- Passes a nut's clamping force from an angle sensor's rotor to a ball bearing's inner ring, and sets the distance between them.
- On the shaft's axis, the bearing's face is at z = 0 and the sensor's at z = 4.
- Shaft between them: 9.99 mm across.
- Bearing ring: bore 12 mm with a 0.3 mm chamfer, shoulder 17.1 mm across. The sleeve must not touch the shield outside it.
- Sensor hub: 14.5 mm across.
- Clamping force 3 kN; turns with the shaft at up to 6000 rpm.
- The fixed bore around it is 25 mm.
- 2,000 a year.

A short plain ring under steady pressure is quickest to turn from free-cutting brass bar: bored, parted off and faced.

Its length of 4 mm is the distance to be kept. The 10.1 mm bore slides over the shaft with 0.11 mm of play, as the sleeve has nothing to centre.

The outside is the free size. At 16.5 mm it covers the sensor's hub fully and stays 0.3 mm inside the edge of the bearing's shoulder. After the 0.3 mm chamfers it meets the bearing ring between 12.6 and 15.9 mm, on 74 mm². The 3 kN then gives 41 MPa, which brass bears without creeping out of length.

CAD program (FreeCAD, mm):

```python
"""Spacer sleeve."""

import FreeCAD as App
import Part
from FreeCAD import Vector

EDGE_BREAK = 0.3
REAR_POCKET_L = 10
REAR_BEARING_AT = 15
RESOLVER_BORE = 10
RESOLVER_AT = REAR_POCKET_L + 1
SLEEVE_BORE, SLEEVE_D, SLEEVE_L = RESOLVER_BORE + 0.1, 16.5, REAR_BEARING_AT - RESOLVER_AT


def make_ring(bore, outside, length):
    ring = Part.makeCylinder(outside / 2, length)
    return ring.cut(Part.makeCylinder(bore / 2, length))


bore = SLEEVE_BORE
outside = SLEEVE_D
length = SLEEVE_L

ring = make_ring(bore, outside, length)
ring = ring.makeChamfer(EDGE_BREAK, [e for e in ring.Edges if isinstance(e.Curve, Part.Circle)])

result = ring
Part.show(result)
```
